Inside the flat air chamber of a panel table, the rear wall needs backing. It is 3 mm steel sheet, folded up from the floor with a 3 mm inner radius. Three lugs outside pull it rearward with 3 kN each, 22 mm above the floor. They are 96 mm wide and centred at 49, 747 and 1647 mm from the chamber's left inner face.

The same part must hold down the rear of the 12 mm table top with eight M8 × 25 countersunk screws. They sit 13 mm in front of the wall, at 77, 287, 567, 847, 1127, 1407, 1687 and 1897 mm from that left face.

The chamber is 1944 mm long and 40 mm high inside. Air valves in the top start 41 mm in front of the wall and must stay open below. Quantity: 100 a year.

Left alone, the wall would yield: 3000 × 22 = 66 N m on a 96 mm width of 3 mm sheet is about 460 MPa. A solid bar behind it takes the pull to the table's screws, and gives them the depth of thread that sheet can't.

I use S235 flat, 25 × 35 mm, sawn to 1938 mm, which leaves 3 mm at each end. It is welded in, and tapped afterwards so that the weld doesn't shift the holes. The worst lug pulls between two screws 280 mm apart: 3000 × 180 × 100/280 = 193 N m. With 3650 mm³ that gives 53 MPa.

The bar's top is level with the chamber's. Its underside stays 5 mm above the floor and so clears the bend. At 25 mm deep it ends 16 mm before the first valves. The M8 threads are blind, 17 mm deep.

The part in FreeCAD (millimetres):

```python
"""Rear bar."""

import FreeCAD as App
import Part
from FreeCAD import Vector

PITCH = {3: 0.5, 4: 0.7, 5: 0.8, 6: 1, 8: 1.25, 10: 1.5, 12: 1.75, 16: 2, 20: 2.5}


def size(span):
    return abs(span[1] - span[0])


def inset(span, by):
    return span[0] + by, span[1] - by


WORK_Z = 950
TABLE_X = (0, 1950)
TABLE_Y = (-625, 0)
TABLE_Z = (938, WORK_Z)
TRAY_T = 3
BAR_Y = (-16, -172.5, -452.5, -606)
EDGE_SCREW_X = (80, 290, 570, 850, 1130, 1410, 1690, 1900)


def block(xs, ys, zs):
    return Part.makeBox(size(xs), size(ys), size(zs), Vector(min(xs), min(ys), min(zs)))


def thread(d, length, grip, level, places):
    """Tapped holes: blind."""
    depth = length - grip + 3.1 * PITCH[d]
    return [Part.makeCylinder(d / 2, depth, Vector(x, y, level - grip - depth)) for x, y in places]


TRAY_X = inset(TABLE_X, TRAY_T)


def make_rear_bar():
    """Backs the chamber's rear wall, where the lugs pull on it. x = 0 lies 3 mm left of the chamber's left inner face, y = 0 is the rear wall's outer face, and the chamber's floor is at z = 898"""
    bar = block(inset(TRAY_X, 3), (TABLE_Y[1] - TRAY_T - 25, TABLE_Y[1] - TRAY_T), (TABLE_Z[0] - 35, TABLE_Z[0]))
    return bar.cut(thread(8, 25, size(TABLE_Z), WORK_Z, [(x, BAR_Y[0]) for x in EDGE_SCREW_X]))


result = make_rear_bar()
Part.show(result)
```
